- Airtight link in a floor robot between a moving suction throat and a removable dust bin.
- Datum: centre of the throat's end face; distances rearward.
- Throat: outside nominally 66 × 17, corners R4; 5.5 of its length is free, and draft narrows this from 65.6 × 16.6 to 65.5 × 16.5 at the end.
- Fixed frame: 15 behind, about 2 thick, with a window of 69.2 × 20.2 centred 2.5 higher.
- Bin: flat face 18.8 behind, mouth 60 × 13, also centred 2.5 higher. It slides in from the rear, where a latch holds it, and must seal without a fastener.
- Motion: the throat swings about an axis 73 ahead of its end, 1 degree down and 5 up, so it moves 1.3 down and 6.4 up.
- Suction 2 kPa; dust and grit inside.
- The link must hardly resist the throat's motion.
- 200,000 a year.

Gripping, flexing and sealing each ask for a different wall thickness in one silicone moulding, which stays soft and springs back after years of flexing.

The sleeve is 2 thick and holds by its own stretch. Its bore is 1.4 a side smaller than the nominal throat, and about 1.2 smaller than the drafted one: a stretch of 5%. A silicone moulding of this width varies by about 0.5, which can take about a fifth of that. With a bore only 0.6 a side smaller than the nominal throat, draft would leave about 0.4 and a stretch of 1.6%, and the same 0.5 could take more than half of it.

Of the 15 mm between throat and frame, the front flange leaves only 14 for 6.4 of rise. A straight tube would have to stretch, so two folds, 2.2 deep and about 0.6 thick in their slanting walls, take the motion. Their axis climbs by 2.5 to meet the higher bin mouth.

At the frame the wall is 1.6, with a flange on each side; the groove between them, 2.15 wide, snaps into the window and keeps the motion away from the seal.

Behind the frame a lip about 0.75 thick flares outward. Its free end stands 19.4 behind the throat, past the bin's face, so the bin presses it by about half a millimetre as it goes home.

Two jaws form the folds, and the piece is stripped off its core.

CAD program (CadQuery, mm):

```python
"""Bellows. Its sleeve is stretched over the throat, and its groove sits in the inlet frame; the two folds between them take the throat's float.

It is drawn free: its lip pushes the bin back onto the latch. Its y points up and its z forward; the centre of the throat's end face lies at (0, 33, -11)."""

import cadquery as cq

THROAT_W, THROAT_Z, THROAT_END, SLEEVE_L = 66, (24.5, 41.5), 11, 5.5
INLET_FRAME_Y = (26, 28)
BAY_FRONT = 30


def oblong(x0, x1, y0, y1, r):
    sketch = cq.Sketch().rect(abs(x1 - x0), abs(y1 - y0)).vertices().fillet(r)
    return sketch.moved(cq.Location(((x0 + x1) / 2, (y0 + y1) / 2, 0)))


BIN_FRONT = BAY_FRONT - 0.5
INLET = (-30, 30, 29, 42)  # sides, foot and top of the bin's mouth


def round_throat(more, lift):
    return oblong(-THROAT_W / 2 - more, THROAT_W / 2 + more, THROAT_Z[0] + lift - more, THROAT_Z[1] + lift + more, 4 + more)


BELLOWS_LIFT = (sum(INLET[2:]) - sum(THROAT_Z)) / 2  # its rear end is centred on the bin's mouth


def bellows_skin(walls):
    """What lies within the bellows' outside (0) or inside (1)."""
    (near, far), end, up = INLET_FRAME_Y, THROAT_END, BELLOWS_LIFT
    folds = [(end + y, more, 0.8, up * (y - 1) / 12) for y, more in ((1, 0.3), (3.6, 2.5), (4.4, 2.5), (7, 0.3), (9.6, 2.5), (10.4, 2.5), (13, 0.7))]
    sections = [(end - SLEEVE_L, 0.6, 2, 0), (end, 0.6, 2, 0), *folds, (near - 1.2, 1.6, 1.6, up), (far + 0.1, 1.6, 1.6, up), (far + 0.8, 1, 1, up), (BIN_FRONT + 0.9, 2.2, 0.9, up)]  # how far behind the origin, how far outside the nominal throat, wall measured square to the axis, lift
    sketches = [round_throat(more - walls * wall, lift).moved(cq.Location((0, 0, -y))) for y, more, wall, lift in sections]
    return cq.Workplane("XY").placeSketch(*sketches).loft(ruled=True)


near, far = INLET_FRAME_Y
bellows = bellows_skin(0)
for y0, y1 in ((near - 1, near), (far + 0.15, far + 0.75)):
    collar = cq.Workplane("XY", origin=(0, 0, -y1)).placeSketch(round_throat(3, BELLOWS_LIFT)).extrude(y1 - y0)
    bellows = bellows.union(collar)
bellows = bellows.cut(bellows_skin(1))

result = bellows
```
